For the right front leg of a wheeled toy dog, design the outer half of its hollow shell; datum is the shoulder's axis in the plane where the halves meet. The wheel's axle lies 43.8 mm down and 11 mm forward, and the forearm leans 22° forward. Round the axle a fixed gear housing rests on the leg: its flat floor, 25.6 mm across, lies 7.5 mm outside the joint, and it swells in an arc, through 29.2 mm at 10.5 mm, to 30.8 mm at 14.2 mm. From it a motor, 12 mm across and 10 over flats that face along the forearm, reaches in through the shell, 1 mm up the forearm from the axle. Two 2 mm screws cross both halves into the housing, 4 mm up the forearm and 10.1 mm to each side; another, 8 mm long, enters 12 mm below the shoulder. Round each screw the inner half has a socket, 4.5 mm across, for a boss of this half; its floor lies 0.8 mm inside the joint at the first two and level with the joint at the third. The tyre starts 14.5 mm out. A child pulls the wheel with 90 N; 100,000 a year.

The wheel's pull should not hang on this thin shell. The two long screws run from the inner half straight into the gear housing, and this half is clamped between them. It therefore has two solid 4.4 mm bosses with 2.2 mm through holes, which take the clamping in compression. The forearm's rounded flank alone would trim them: right under the housing only about 0.2 mm of plastic would be left outside each hole, where a whole boss has 1.1 mm. So each boss stands out of the flank there, by about 0.9 mm, as a small bump under the housing's swell.

I mould it in ABS with a 1.8 mm wall. Upper arm and forearm are one body with a crease at the elbow, and it stays below the tyre's inner face.

The housing sits in a conical recess with a floor 26.4 mm across, 0.4 mm larger in radius than the housing's. The housing's side bulges, and with only 0.2 mm at the floor it would touch the recess's wall 1.7 mm further up; now 0.2 mm is left there, which leaves the centring to the motor. The motor's opening copies its flat-sided outline with 0.1 mm a side, so the motor itself centres the housing and stops it turning. A third boss with a pilot hole closes the shell near the shoulder. The rim stands back 0.15 mm, which makes an even line at the joint.

CAD program (CadQuery, mm):

```python
"""Right outer arm. Origin on the shoulder's axis at the joint; X down the upper arm, Y forward, Z outward. Drawn as a left one, then mirrored."""

import math
import cadquery as cq

WALL = 1.8
DRAFT = 1.0
SEAM = 0.15  # show line between two shells
FAR = 45  # past the outside of every shell
PILOT, CLEAR, BOSS = 1.6, 2.2, 4.4
SOCKET = 0.8
UPPER_ARM = ((-13, 0, 0, 0, 3, 3), (-9, 9.5, 7.5, 5.2, 3, 3), (-1, 13, 10.5, 6.3, 3.2, 3), (7, 13, 12.5, 6.3, 3.2, 3), (14.5, 12, 12.5, 6.1, 3.2, 3),
             (21, 8.5, 9, 4.5, 3, 3), (25, 0, 0, 0, 3, 3))
FOREARM = ((-35, 0, 0, 0, 3, 3), (-31, 8, 7.5, 4.3, 3, 3), (-22, 11.5, 10, 6, 3, 3), (-12, 13, 10.3, 6.6, 3, 3), (-2, 13.6, 10, 6.6, 3, 3),
           (7.5, 10.5, 8.5, 5.3, 3, 3), (13, 0, 0, 0, 3, 3))
FRONT_AXLE, ELBOW_BEND = (43.8, -11), -22
TYRE_FROM = 14.5
DRUM_SEAT = 7.5
DRUM_FLOOR_R = 12.8
DRUM_R = 15.4
DRUM_SCREWS = ((-4, 10.1), (-4, -10.1))
ARM_POSTS = ((12, 0, 0.8, 9.5),)
MODULE = 0.4
MOTOR_TEETH = 8
PINION_TEETH = 10
WHEEL_TEETH = 30
OUTPUT_TEETH = 24
MOTOR_D = 12
MOTOR_FLATS = 10


def polar(r, angle):
    return (r * math.cos(math.radians(angle)), r * math.sin(math.radians(angle)))


def centres(a, b):
    return MODULE * (a + b) / 2


SLOPE = math.tan(math.radians(DRAFT))
PIN_A = polar(centres(PINION_TEETH, OUTPUT_TEETH), -math.degrees(math.asin(centres(PINION_TEETH, WHEEL_TEETH) / 2 / centres(PINION_TEETH, OUTPUT_TEETH))))
MOTOR_AT = (PIN_A[0] - math.sqrt(centres(MOTOR_TEETH, WHEEL_TEETH) ** 2 - PIN_A[1] ** 2), 0)
FOREARM_AT = cq.Location((*FRONT_AXLE, 0), (0, 0, 1), ELBOW_BEND)


def section_at(rows, x):
    """A form's row at x. The squares of its three radii run on smooth curves, so a radius of 0 closes it as a dome."""
    xs = [row[0] for row in rows]
    k = min(max(sum(start <= x for start in xs) - 1, 0), len(xs) - 2)
    h, t, out = xs[k + 1] - xs[k], (x - xs[k]) / (xs[k + 1] - xs[k]), []
    for column in range(1, 6):
        v = [row[column] ** (2 if column < 4 else 1) for row in rows]
        slopes = []
        for i in (k, k + 1):
            j = min(max(i, 1), len(xs) - 2)
            a, b = (v[j] - v[j - 1]) / (xs[j] - xs[j - 1]), (v[j + 1] - v[j]) / (xs[j + 1] - xs[j])
            slopes.append(a + (b - a) * (2 * xs[i] - xs[j - 1] - xs[j]) / (xs[j + 1] - xs[j - 1]))
        value = (1 + 2 * t) * (1 - t) ** 2 * v[k] + t * t * (3 - 2 * t) * v[k + 1] + h * t * (1 - t) * ((1 - t) * slopes[0] - t * slopes[1])
        out.append(math.sqrt(max(value, 0)) if column < 4 else value)
    return out


def inset(rows, wall):
    """The rows of the surface that lies wall inside a form."""
    steps = [polar(wall, angle) for angle in range(-80, 81, 10)]
    return [(row[0], *(min(section_at(rows, row[0] + dx)[c] - dr for dr, dx in steps) for c in range(3)), *row[4:]) if row[1]
            else (row[0] + (wall if row is rows[0] else -wall), *row[1:]) for row in rows]


def skin(rows, wall=0):
    """A smooth closed body that has the form's shape above its seam, and leans in from the seam for draft."""
    rows, wires = inset(rows, wall) if wall else rows, []
    for k in range(26):
        run = math.cos(math.radians(2 + 176 * k / 25))
        x = rows[0][0] + (rows[-1][0] - rows[0][0]) * (1 - run) / 2
        half, high, _, n, _ = section_at(rows, x)
        points = []
        for angle in range(-90, 270, 15):
            c, s = polar(1, angle)
            r = (abs(c) ** n + abs(s) ** n) ** (-1 / n)
            points.append(cq.Vector(x, (half - 1.5 * SLOPE * high * r * s) * r * c, high * r * s))
        edge = cq.Edge.makeSpline(points, periodic=True, parameters=list(range(25)))
        wires.append(cq.Wire.assembleEdges([edge]))
    return cq.Solid.makeLoft(wires)


def post(at, tip, root, d, draft=DRAFT):
    """A round post or core pin along Z, d across at its tip and wider toward its root."""
    long = abs(root - tip)
    return cq.Solid.makeCone(d / 2, d / 2 + long * math.tan(math.radians(draft)), long,
                             cq.Vector(*at[:2], tip), cq.Vector(0, 0, 1 if root > tip else -1))


def arm(wall=0):
    """Upper arm and forearm as one body, which creases at the elbow."""
    return cq.Workplane(obj=skin(UPPER_ARM, wall)).union(cq.Workplane(obj=skin(FOREARM, wall).moved(FOREARM_AT)))


def drum_seat(wall=0):
    """The recess for the gear housing; it clears the housing's bulging side by 0.2."""
    return (
        cq.Workplane("XZ", origin=(*FRONT_AXLE, 0))
        .polyline([(0, DRUM_SEAT - wall), (DRUM_FLOOR_R + 0.4 + wall / 2, DRUM_SEAT - wall), (DRUM_R + 1.8 + wall, TYRE_FROM), (0, TYRE_FROM)])
        .close()
        .revolve(360, (0, 0, 0), (0, 1, 0))
    )


through = [(*(FOREARM_AT * cq.Location((x, y, 0))).toTuple()[0][:2], 0) for x, y in DRUM_SCREWS]

# the room inside the shell, with all that lies across the seam
room = (
    arm(WALL)
    .union(cq.Workplane("XY", origin=(0, 0, SEAM)).rect(4 * FAR, 4 * FAR).extrude(-2 * FAR))
    .cut(drum_seat(WALL))
)
for p in (*ARM_POSTS, *through):
    room = room.cut(cq.Workplane(obj=post(p, p[2] - SOCKET, FAR, BOSS)))

shell = arm()
for p in through:
    shell = shell.union(cq.Workplane(obj=post(p, DRUM_SEAT + 1, 0, BOSS)))  # keeps the bosses whole where the flank rounds off; the recess cuts them level
shell = shell.cut(drum_seat()).cut(room)

# the holes in which tapping screws form their thread
for p in ARM_POSTS:
    shell = shell.cut(cq.Workplane(obj=post(p, p[3], p[2] - SOCKET - 1, PILOT - 0.15, 0.7)))
shell = shell.cut(
    cq.Workplane("XY", origin=(0, 0, -1)).pushPoints([p[:2] for p in through]).circle(CLEAR / 2).extrude(TYRE_FROM + 1)
)

# the motor passes, and locates the drum; its flats face X
motor_plane = cq.Plane(FOREARM_AT * cq.Location((*MOTOR_AT, 2)))
can = (
    cq.Workplane(motor_plane)
    .circle(MOTOR_D / 2 + 0.1)
    .extrude(TYRE_FROM - 2)
    .intersect(cq.Workplane(motor_plane).rect(MOTOR_FLATS + 2 * 0.1, 2 * FAR).extrude(TYRE_FROM - 2))
)
shell = shell.cut(can)

result = shell.mirror("XZ")
```
